- One of two identical parts that meet face to face in a vacuum interrupter, carry the current, and draw the arc when they part.
- Datum: back face, z = 0, on the axis.
- It seats on the end of a copper stem, 19 mm across on one side of the tube and 23 mm on the other. Each stem has a centring spigot 11.9 mm across and 1.5 mm long.
- 630 A continuous; breaks 6.3 kA.
- Pressed together with up to 400 N. They must not weld.
- The pair may wear by 3 mm in all, shared in any way.
- Open gap 5 mm, with 60 kV impulse across it.
- A metal screen of 47 mm bore surrounds it; keep 8 mm away.
- Vacuum, and furnace joints at up to 900 °C.
- 60,000 a year.

Copper carries the current, and chromium in it resists welding and erosion. The two do not alloy well from a melt, so powder is pressed and sintered to a disc, which is then turned dry to keep oil out of the vacuum.

The disc is 30 mm across, 8.5 mm from the screen. Its front rim has a 1.5 mm radius, because 60 kV over 5 mm is already 12 kV/mm and a sharp rim would raise that. The flat that remains is 27 mm across, 573 mm², so 1.1 A/mm².

It is 5 mm thick with a socket 12 mm across and 1.6 mm deep in the back. That leaves 3.4 mm in front of the socket, so even if one contact took all 3 mm of wear, the spigot would stay covered. The socket is 0.1 mm deeper than the spigot, so the contact seats on the stem's end face.

The face is plain, without slots to steer the arc. Breaking 6.3 kA that way is to be tested.

The part in OpenSCAD (millimetres):

```openscad
// Contact.

$fn = 96;

EDGE = 0.5;
BRAZE_PLAY = 0.1;
SOCKET_D = 12;
SPIGOT_H = 1.5;
CONTACT_D = 30;
CONTACT_H = 5;
CONTACT_R = 1.5;
SOCKET_H = SPIGOT_H + BRAZE_PLAY;
eps = 0.01;

// Points of an arc about c, from angle a0 to a1
function arc(c, r, a0, a1, n = $fn / 4) =
    [for (i = [0 : n]) let (a = a0 + (a1 - a0) * i / n) c + r * [cos(a), sin(a)]];

module contact() {
    difference() {
        rotate_extrude()
            polygon(concat(
                [[0, 0]],
                arc([CONTACT_D / 2 - EDGE, EDGE], EDGE, -90, 0),
                arc([CONTACT_D / 2 - CONTACT_R, CONTACT_H - CONTACT_R], CONTACT_R, 0, 90),
                [[0, CONTACT_H]]
            ));
        translate([0, 0, -eps])
            cylinder(d = SOCKET_D, h = SOCKET_H + eps);
    }
}

contact();
```
